This is the first reduction gear after a servo's motor, running greased on a fixed 1.0 mm pin at about 3,560 rpm (heights in mm from the thrust face it stands on). A brass pinion with 9 teeth of module 0.195, 2.38 across, drives it at 17 : 3 from an axis 5.8 away, and it drives a 40-tooth wheel of module 0.23, 9.62 across, at 4 : 1 on an axis 5.85 away, with that wheel lying between 0.8 and 1.65; another gear rests on it at 1.9 and turns at its own speed. The case gives it a room 10.2 across, and the deck, 0.1 below the thrust face, has a circular groove 0.4 deep at radii 2.3 to 3.3; it carries 7.3 mN·m at stall, which the controller cuts to a third after a second, and 50,000 are needed a year.

Two gears in one piece, moulded in unfilled PEEK, need no joint between wheel and pinion and run quietly against brass.

The wheel has 51 teeth and is 10.0 across, which leaves 0.1 to the case. It can be only 0.55 thick, to pass 0.25 under the next wheel. Its tooth gaps are rounded without a corner, because these teeth are loaded more often than any later ones. At stall one tooth carries 7.3 / 4.97 = 1.5 N, about 0.3 above a root 0.26 thick, which makes 6 × 1.5 × 0.3 / (0.55 × 0.26²) = 73 MPa. PA6, the usual nylon, yields at about 80 dry but 45 damp, so damp teeth would be overloaded at stall, and the 0.9 of thickness that would cure it has no room under the next wheel. PEEK yields at about 95 and takes up hardly any water, which leaves 95 / 73 = 1.3 in hand for the second of full stall; at a third of it the roots see 24 MPa. PEEK is far dearer by the kilo, but the gear's 43 mm³ weigh only 0.06 g. The mould has to run at about 180 °C, or the thin teeth set before they crystallise and stay weaker.

The pinion has 10 teeth of module 0.23. At stall it carries 7.3 / 1.15 = 6.3 N. Shifting the teeth outward leaves a 0.45 rim round the 1.04 bore.

A plain collar stands 0.05 above the pinion, so the gear resting on it rubs there and not on the tooth ends.

A sunk gate 0.4 deep would leave only 0.15 of the wheel. The underside therefore stays flat, and the gate's stub runs in the deck's groove.

The model, in build123d:

```python
"""Gear 1. Its wheel is too thin for a pocket, so the gate's stub runs in a track of the deck."""

import math
from collections import namedtuple
from build123d import *

run_play = 0.04
free_play = 0.1
deck_z = 13.8  # height of the gear deck in the servo's case; the model itself starts at the thrust face
lead_in = 0.15
centres, motor_centres = 5.85, 5.8
Stage = namedtuple("Stage", "centres module pinion_teeth pinion_shift pinion_d wheel_teeth wheel_shift wheel_d face")
stage_1 = Stage(motor_centres, 0.195, 9, 0.85, 2.38, 51, -1.1, 10.0, 0.55)
stage_2 = Stage(centres, 0.23, 10, 0.72, 3.0, 40, -0.26, 9.62, 0.85)
blended_stages = (stage_1, stage_2)  # their wheels' gaps are wide at the foot, and their teeth are loaded most often
pressure_angle, backlash = 20, 0.02  # with the play of the bores, under 2 degrees at the output
tip_room, root_round = 0.07, 0.35  # the round of the roots is in modules
gear_gap, thrust_h = 0.25, 0.05  # overlapping wheels stay apart when a gear lifts by the end float
gate_r = 2.8
gate_pocket_d = 1.3
gear_1_z = deck_z + free_play
gear_2_z = gear_1_z + stage_1.face + gear_gap
gear_3_z = gear_2_z + stage_2.face + gear_gap
pin_d = 1.0
on_floor = (Align.CENTER, Align.CENTER, Align.MIN)


def level(z):
    return Plane.XY.offset(z)


def polar(r, angle):
    return r * math.cos(math.radians(angle)), r * math.sin(math.radians(angle))


def root_radius(stage, mate_d):
    return stage.centres - mate_d / 2 - tip_room


def tooth_ring(z, stage, teeth, shift, tip_d, mate_d, thinning, first, arcs, blended=False):
    """Involute teeth at height z, each flank of so many arcs, with round roots that clear the mate's tips; the first tooth points along the angle first.

    Blended roots run into the flanks without a corner, and lie a little deeper.
    """
    alpha = math.radians(pressure_angle)
    base_r, tip_r, root_r = stage.module * teeth / 2 * math.cos(alpha), tip_d / 2, root_radius(stage, mate_d)
    foot_r = root_r + root_round * stage.module
    involute = lambda a: math.tan(a) - a
    at_base = (math.pi / 2 + 2 * shift * math.tan(alpha) - thinning / stage.module) / teeth + involute(alpha)
    half = lambda r: math.degrees(at_base - involute(math.acos(min(base_r / r, 1))))
    start_r = max(base_r, foot_r)
    foot_slope = math.degrees(math.acos(base_r / start_r))
    radii = [start_r + (k / (2 * arcs)) ** 1.3 * (tip_r - start_r) for k in range(2 * arcs + 1)]
    step = 360 / teeth
    with BuildSketch(level(z)) as ring:
        with BuildLine():
            for k in range(teeth):
                mid = first + k * step
                for side in (-1, 1):
                    for n in range(arcs):
                        ThreePointArc(*[polar(r, mid + side * half(r)) for r in radii[2 * n:2 * n + 3]])
                    if foot_r < base_r:
                        Line(polar(foot_r, mid + side * half(foot_r)), polar(base_r, mid + side * half(base_r)))
                ThreePointArc(*[polar(tip_r, mid + side * half(tip_r)) for side in (-1, 0, 1)])
                foot, next_foot = polar(foot_r, mid + half(foot_r)), polar(foot_r, mid + step - half(foot_r))
                if blended:
                    TangentArc(foot, next_foot, tangent=polar(-1, mid + half(foot_r) - foot_slope))
                else:
                    ThreePointArc(foot, polar(root_r, mid + step / 2), next_foot)
        make_face()
    return ring.sketch


def wheel_outline(stage):
    """A stage's wheel, with a gap on +X. It carries the backlash."""
    return tooth_ring(0, stage, stage.wheel_teeth, stage.wheel_shift, stage.wheel_d, stage.pinion_d, backlash, 180 / stage.wheel_teeth, 1, stage in blended_stages)


def pinion_outline(stage, z=0):
    """A stage's pinion, with a tooth on +X."""
    return tooth_ring(z, stage, stage.pinion_teeth, stage.pinion_shift, stage.pinion_d, stage.wheel_d, 0, 0, 2)


wheel_stage = stage_1
pinion_stage = stage_2
height = gear_3_z - gear_1_z
shaft_d = pin_d
collar_h = thrust_h
pocket_h = 0

face = wheel_stage.face  # there is no room for more, so the gear is PEEK: damp PA6 teeth would yield at stall
with BuildPart() as gear:
    extrude(wheel_outline(wheel_stage), amount=face)
    extrude(pinion_outline(pinion_stage, face), amount=height - collar_h - face)
    Cylinder(root_radius(pinion_stage, pinion_stage.wheel_d) - 0.02, height, align=on_floor)
    with Locations(Plane((0, 0, 0), z_dir=(0, 0, -1))):
        CounterSinkHole((shaft_d + run_play) / 2, shaft_d / 2 + lead_in, height, 90)
    # Pocket of the gate
    if pocket_h:
        with BuildSketch(Plane((gate_r, 0, 0))):
            Circle(gate_pocket_d / 2)
        extrude(amount=pocket_h, taper=10, mode=Mode.SUBTRACT)

result = gear.part
```
